Inside the first link of each mechanical finger, this cross piece ties two 2 mm side plates, 17.4 mm over their outer faces. It is used near both ends of the link. The datum is the line of the hinge pins, at mid-width, y to the back. A 1 mm pull cord passes at y = -7.5. A silicone ring of up to 2 mm section must hook on by hand at y = 7.5 and pulls forwards or back with up to 10 N. At the link's front end, the next link's two plates, lying 4.1 to 6.1 mm from mid-width, land on this piece at y = 1 with 81 N together, and in a full curl they meet its face between y = -10 and -6. Rings and cord must not be cut or nicked. Two hundred are needed a year, all clear.

Tie, cord eye, spring hook and stop share one flat profile, laser-cut from 3 mm cast acrylic.

Tabs 6 mm high pass through both side plates and end flush. The body reaches from y = -10 to 1, so it offers the lower face that the next link meets. Its top is the landing at y = 1: 81 N on 3 × 2 mm under each plate is 7 MPa.

The hook rises between the landing plates. It is 7 mm wide, which clears them by 0.6 mm a side. A 3.4 mm neck, 3 mm high, holds the ring at y = 7.5 under a 2 mm head. At the foot of the post, 10 N × 6.5 mm bends it at 65 / 10.5 = 6 MPa.

Left square from the laser, the neck's four upright edges, which the ring bends round under up to 10 N, could nick it. So they, the top edges of the post and the head's whole rim are filed to R0.5 on both faces, and the hook is then polished. The head's corners are R0.8, so that this rounding runs on round them. The 2 mm eye is drilled and countersunk on both faces for the cord.

The part in FreeCAD (millimetres):

```python
"""First hook."""

import FreeCAD as App
import Part
from FreeCAD import Vector

THIN = 2  # cast acrylic for link plates, palm and cuff
SHEET = 3  # cast acrylic for the frame and the cord guides
LEAD_IN = 0.3  # chamfer on pins, rods and holes
CORNER = 1.5  # on outer corners
EYE = 2
KNUCKLE_PALM = 10
MIDDLE_GAP = 0.6
TIP_GAP = 0.6
TIP_W = SHEET + 2 * THIN
SECOND_W = TIP_W + 2 * (TIP_GAP + THIN)
FIRST_W = SECOND_W + 2 * (MIDDLE_GAP + THIN)
GUIDE_TAB, SHOULDER, EYE_Y = 6, 1, -7.5
LOW_TAB = SHOULDER - GUIDE_TAB / 2
HOOK_NECK, HOOK_ROOM, HOOK_HEAD_H, HOOK_R = 3.4, 3, 2, 0.5  # edges rounded, then polished, so that none nicks the ring
HEAD_R = 0.8  # on the head's corners: more than HOOK_R, so that the rounding runs on round them


def block(width, bottom, top):
    """A piece of the sheet between two heights, centred across its width and thickness."""
    return Part.makeBox(width, top - bottom, SHEET, Vector(-width / 2, bottom, -SHEET / 2))


def upright_edges(shape):
    """The straight edges through the thickness of the sheet."""
    return [e for e in shape.Edges if e.BoundBox.ZLength > SHEET / 2]


def hole_rims(plate):
    """The edges of a flat plate's round holes, on both faces."""
    return [e for e in plate.Edges if isinstance(e.Curve, Part.Circle) and e.isClosed()]


def rims_above(plate, height):
    """The edges of a flat plate's outline above this height, on both faces."""
    return [e for e in plate.Edges if e.BoundBox.ZLength < 0.01 and e.CenterOfMass.y > height]


width, top, bottom = FIRST_W, SHOULDER, -KNUCKLE_PALM
hook, head = 7.5, 7

body = block(width - 2 * THIN, bottom, top)
body = body.makeFillet(CORNER, [e for e in upright_edges(body) if e.CenterOfMass.y < bottom + 0.01])
tab = block(width, LOW_TAB - GUIDE_TAB / 2, LOW_TAB + GUIDE_TAB / 2)

post_top = hook - HOOK_ROOM / 2
head_bottom = hook + HOOK_ROOM / 2
post = block(head, top, post_top)
neck = block(HOOK_NECK, top, head_bottom)
hook_head = block(head, head_bottom, head_bottom + HOOK_HEAD_H)
hook_head = hook_head.makeFillet(HEAD_R, upright_edges(hook_head))

plate = body.multiFuse([tab, post, neck, hook_head]).removeSplitter()
plate = plate.cut(Part.makeCylinder(EYE / 2, SHEET + 2, Vector(0, EYE_Y, -SHEET / 2 - 1)))
plate = plate.makeChamfer(LEAD_IN, hole_rims(plate))
plate = plate.makeFillet(HOOK_R, rims_above(plate, hook - HOOK_ROOM))  # the top of the post, the neck and the head

result = plate
Part.show(result)
```
